Design the stationary contact of one breaker pole, 6,000 a year.

- Duty: 400 A continuous at 480 V; it opens and closes under load and sees a fault peak of 73.5 kA.
- Seat: the flat top of a copper line terminal, 36 mm wide. Datum is the contact's centre on that face, with +x toward the arm's pivot. The flat ends at x = 8.
- Mate: a moving contact of silver-plated tungsten-copper, face 13 × 11 mm. It swings on a pivot at x = 72, level with the seat, and lands flat 3 mm above the seat with about 28 N (estimate).
- Arc runner: a steel strip from x = -7.2 outward, its face 2.5 mm above the seat. The arc must pass onto it.
- An insulating wall crosses the seat from x = 2.5 to 5.5. Its slot is 13.4 mm wide.

With only about 28 N to press the faces together, the joint needs a metal that stays conductive when hot. Silver does; copper would grow an oxide film. The moving contact brings the tungsten against the arc, so this one can be silver-nickel. The two metals barely dissolve in each other, so the part is pressed from mixed powder and sintered.

It is a plain block of 14 × 12 × 3 mm. Inside its chamfered edge the face is 13 × 11 mm, as on the moving contact, and carries 400 / 142 = 2.8 A/mm². The 12 mm width leaves 0.7 mm to each side of the slot in the insulating wall. The length stops 0.2 mm short of the arc runner and 1 mm short of the end of the terminal's flat.

A 0.5 mm chamfer runs round the top. Its lower edge is 2.5 mm up, level with the runner's face, so the arc's foot meets no step there. The upright corners have 1.5 mm radii. The flat underside is brazed to the terminal.

The part in build123d (millimetres):

```python
"""Fixed contact."""

from build123d import *

CONTACT_L = 14
CONTACT_W = 12
CONTACT_T = 3


def patch(z, xs, width, ys=(0,), radius=0):
    """Level rectangles from xs[0] to xs[1], one about each y."""
    with BuildSketch(Plane.XY.offset(z)) as sketch:
        with Locations(*[(sum(xs) / 2, y) for y in ys]):
            if radius:
                RectangleRounded(abs(xs[1] - xs[0]), width, radius)
            else:
                Rectangle(abs(xs[1] - xs[0]), width)
    return sketch.sketch


def about(x, length):
    return (x - length / 2, x + length / 2)


with BuildPart() as tip:
    extrude(patch(0, about(0, CONTACT_L), CONTACT_W, radius=1.5), CONTACT_T)
    chamfer(tip.edges().group_by(Axis.Z)[-1], 0.5)

result = tip.part
```
